Two coils of different phases share each slot of our motor's stator, with up to 420 V rms between them, which the inverter makes from pulses of about 600 V, plus its spikes. Keep them apart.

From the shaft axis, the room in the slot runs from 49.05 to 62.75. The coils' facing sides are parallel and 2.5 mm apart. The iron is 90 long, and the windings bulge 10.8 past each end. The piece is pushed in lengthwise from one end after winding, and resin then fills what is left.

The control trips at a winding temperature of 150 °C. There are twelve slots to a motor: 36,000 pieces a year.

The gap is the path the winding needle used, and it would otherwise hold only resin. I fill it with polyester film, 0.25 thick, folded double so that one leg lies against each coil. Two layers then separate the phases, and the fold holds the legs apart, within 0.02 of the wire on each side when centred.

Folded, it is 2.46 wide in the 2.5 gap and 13.5 high in 13.7, so it can be slid in after winding. At 104 long it stands 7 mm past the iron at each end, between the heads where they start to bulge.

A steel-rule die cuts the blanks, which are then folded hot over a blade. PET is cheap and folds cleanly, but it ages quickly above about 130 °C. With a trip at 150 °C it needs an ageing test in resin.

CAD program (build123d, mm):

```python
"""Phase divider. The fold lies at the origin, 62.75 from the shaft axis; the legs run from it toward the axis (-X), one along each coil."""

from build123d import *

NEEDLE_LANE = 2.5
DIVIDER_W, DIVIDER_H, DIVIDER_L, DIVIDER_T = NEEDLE_LANE - 0.04, 13.5, 104, 0.25  # folded double, between the two phases in each slot

with BuildPart() as divider:
    with BuildSketch():
        with Locations((-DIVIDER_H, 0)):
            SlotOverall(2 * DIVIDER_H, DIVIDER_W)
            SlotOverall(2 * (DIVIDER_H - DIVIDER_T), DIVIDER_W - 2 * DIVIDER_T, mode=Mode.SUBTRACT)
        Rectangle(2 * DIVIDER_H, 2 * DIVIDER_W, mode=Mode.INTERSECT)
    extrude(amount=DIVIDER_L / 2, both=True)

result = divider.part
```
